Three parallel shafts carry torque through a robot's arm, from gearboxes at one end to the wrist's gears at the other. This is the long middle piece of each.

- At each end it enters a clamping coupling hub: bore 20 mm, 25 mm long, with a keyway for a low key, 6 × 4 × 20 mm, which stands 1.5 mm out of the shaft. The hubs' outer faces are 802 mm apart, and the ends finish flush with them. Both keys lie in line.
- Torque: 39 Nm peak, reversing; up to 500 rpm.
- Twist at peak torque: no more than 2° from end to end.
- Free room round the axis: 25 mm diameter.
- Dry, closed arm.
- 1,800 a year. Keep it light, as the arm carries it.

With the hub bore fixed at 20 mm, the open choice is the wall. A 20 × 4 mm tube in S355 twists by 39,000 × 802 / (80,000 × 13,670) rad = 1.6° at peak torque. A 2 mm wall would reach 2.4°, and the key's seat would cut right through it. A solid bar is only 15% stiffer but weighs 2.0 kg instead of 1.3.

Torsion in the full section is 28 MPa, so strength is no problem there. The seats are 2.5 mm deep, which leaves 1.5 mm of wall under each key. The key presses with 3.9 kN on 2 × 14 mm, as the round tube leaves its sides only 2 mm deep, or 139 MPa.

Drawn tube of 20 mm may be 0.08 mm over or under size, which is too coarse for the H7 bore of a clamping hub. So the tube is ordered 0.2 mm oversize and centreless-ground to 20 h7. Each piece is then sawn to 802 mm and gets two milled seats, 20 mm long, centred 12.5 mm from the ends. Blackening is enough in a dry arm.

CAD program (CadQuery, mm):

```python
"""Shaft tube."""

import cadquery as cq

OUTER_ARM = 1400
HOUSING_FRONT = 340
SHAFT_TUBE, SHAFT_TUBE_WALL, SHAFT_GAP = 20, 4, 2
TUBE_KEY, TUBE_KEY_DEPTHS = (6, 4, 20), (2.5, 1.6)  # DIN 6885-3: width, height, length; depth in tube and hub
COUPLING_HUB = 25
COUPLING_GAP = 16
PLATE_BACK = 172
TUBE_LENGTH = OUTER_ARM - HOUSING_FRONT - PLATE_BACK


def tube(outer, inner, length):
    return cq.Workplane("XY").circle(outer / 2).circle(inner / 2).extrude(length)


SHAFT_TUBE_FROM = SHAFT_GAP + COUPLING_HUB + COUPLING_GAP
SHAFT_TUBE_LENGTH = TUBE_LENGTH - 2 * SHAFT_TUBE_FROM
TUBE_KEYSEATS = [(0, z) for z in (COUPLING_HUB / 2, SHAFT_TUBE_LENGTH - COUPLING_HUB / 2)]

keyseats = (
    cq.Workplane("YZ")
    .workplane(offset=SHAFT_TUBE / 2 - TUBE_KEY_DEPTHS[0])
    .pushPoints(TUBE_KEYSEATS)
    .slot2D(TUBE_KEY[2], TUBE_KEY[0], 90)
    .extrude(TUBE_KEY[1])
)
shaft = tube(SHAFT_TUBE, SHAFT_TUBE - 2 * SHAFT_TUBE_WALL, SHAFT_TUBE_LENGTH).cut(keyseats)

result = shaft
```
